In an underwater gripper, a rod works both jaws through the hollow spindle that rolls the wrist. It moves along the axis and turns with the wrist. Distances run back from the axis of the jaws' cross pin.

- The pin is 5 mm across. The two jaw tails on it are 6 mm thick together. At full opening they reach 11 mm behind it, 6 mm off the axis.
- The spindle's bore is 12.2 mm back to 19 mm, then 8 mm to 59 mm.
- Travel is 8 mm forward and 3.2 back.
- Sea at 3.1 MPa stands in front, air behind; an O-ring of 5.7 x 1.5 mm seals the rod in the 8 mm bore.
- The drive is a 4 mm plate at 72 to 76 mm that does not turn. A thrust bearing, 6 x 12 x 4.5 mm, lies on each face.
- The pull is up to 1,100 N.
- 250 a year.

1,100 N, sea water and a sliding seal call for stainless steel 316. The rod is turned, then slotted and reamed at the front.

The front is a 12 mm clevis with a 6.2 mm slot for the jaw tails and a 5 mm cross hole. Beside the hole, the two cheeks keep about 15 mm². The sea pushes the rod back with 3.1 MPa x 50.3 mm² = 156 N on top of the pull, so they carry 1,256 N: 84 MPa. The clevis ends at 14.5 mm and, at full pull, still stops 1.3 mm short of the narrow bore. The slot's floor lies at 11.5 mm. At 11 mm it would leave the tails only 0.01 mm at full opening, less than the 0.1 mm of play at the pin, and they would strike it; now 0.4 mm stays free with that play taken up, and 3 mm of the clevis is left behind the slot.

The shank is 7.94 mm across and slides in the 8 mm bore. Its O-ring groove sits at 35 mm, so over the whole travel the seal stays inside that bore.

The rear steps down to 6 mm at 67.5 mm. This shoulder holds the front thrust bearing, and an M4 thread in the end takes the screw that holds the rear one. The plate can so push and pull while the rod turns. Round the thread, 15.5 mm² is left: 71 MPa.

The model, in build123d:

```python
"""Push rod, with z forward from the cross pin's axis. Its rear end carries the two thrust bearings."""

from build123d import *

PIVOT_D = 5
JAW_T = 6
SLOT_Z = -11.5  # the jaw tails swing to 10.99 behind the pin, and its play adds 0.1
CLEVIS_R = 6
CLEVIS_Z = (-14.5, 5)
ROD_R = 4
SWIVEL_BEARING = (6, 12, 4.5)
SWIVEL_Z = (-72, -76)
ROD_SHOULDER, ROD_END = SWIVEL_Z[0] + SWIVEL_BEARING[2], SWIVEL_Z[1] - SWIVEL_BEARING[2]
PITCH = {2: 0.4, 2.5: 0.45, 3: 0.5, 4: 0.7, 5: 0.8, 6: 1, 8: 1, 10: 1, 12: 1}  # M8 to M12 are fine threads
GROOVE_W = 2.65
GROOVE_DEPTH = 1.5
Y = Vector(0, 1, 0)
Z = Vector(0, 0, 1)
CUT = Mode.SUBTRACT
ON = (Align.CENTER, Align.CENTER, Align.MIN)


def outline(corners, on=Plane.XY):
    """A sketch through corners (u, v); a third number rounds that corner, or chamfers it if negative."""
    with BuildSketch(on) as sketch:
        Polygon(*[c[:2] for c in corners], align=None)
        for u, v, *size in corners:
            if size:
                corner = sketch.vertices().sort_by_distance((u, v, 0))[0]
                fillet(corner, size[0]) if size[0] > 0 else chamfer(corner, -size[0])
    return sketch.sketch


def turned(*corners, mode=Mode.ADD):
    """Revolves a profile of (radius, z) about z."""
    revolve(outline(corners, Plane.XZ), Axis.Z, mode=mode)


def slab(size, radius, z0, z1, at=(0, 0), on=Plane.XY, mode=Mode.ADD):
    with BuildSketch(on.offset(z0)) as sketch:
        with Locations(at):
            RectangleRounded(*size[:2], radius) if radius else Rectangle(*size[:2])
    extrude(sketch.sketch, z1 - z0, mode=mode)


def rods(points, way, d, length, mode=Mode.ADD):
    with Locations(*[Plane(p, z_dir=way) for p in points]):
        Cylinder(d / 2, length, align=ON, mode=mode)


def holes(points, way, d, depth):
    rods(points, way, d, depth, CUT)


def tapped(points, way, d, depth):
    """A thread, and the tap drill's hole three pitches deeper."""
    holes(points, way, d, depth)
    holes(points, way, d - PITCH[d], depth + 3 * PITCH[d])


def ring_groove(radius, z, depth=GROOVE_DEPTH, width=GROOVE_W):
    turned((radius - depth, z - width / 2), (radius + 1, z - width / 2), (radius + 1, z + width / 2), (radius - depth, z + width / 2), mode=CUT)


rod, journal, end = ROD_R - 0.03, SWIVEL_BEARING[0] / 2 - 0.01, ROD_END - 0.02
with BuildPart() as part:
    turned((0, CLEVIS_Z[1]), (CLEVIS_R, CLEVIS_Z[1], -0.6), (CLEVIS_R, CLEVIS_Z[0], -0.4), (rod, CLEVIS_Z[0]), (rod, ROD_SHOULDER, -0.2), (journal, ROD_SHOULDER), (journal, end, -0.3), (0, end))
    ring_groove(ROD_R, -35, 1.15, 2)
    tapped([(0, 0, end)], Z, 4, 8.5)
    slab((14, JAW_T + 0.2), 0, SLOT_Z, CLEVIS_Z[1], mode=CUT)
    holes([(0, -CLEVIS_R, 0)], Y, PIVOT_D, 2 * CLEVIS_R)

result = part.part
```
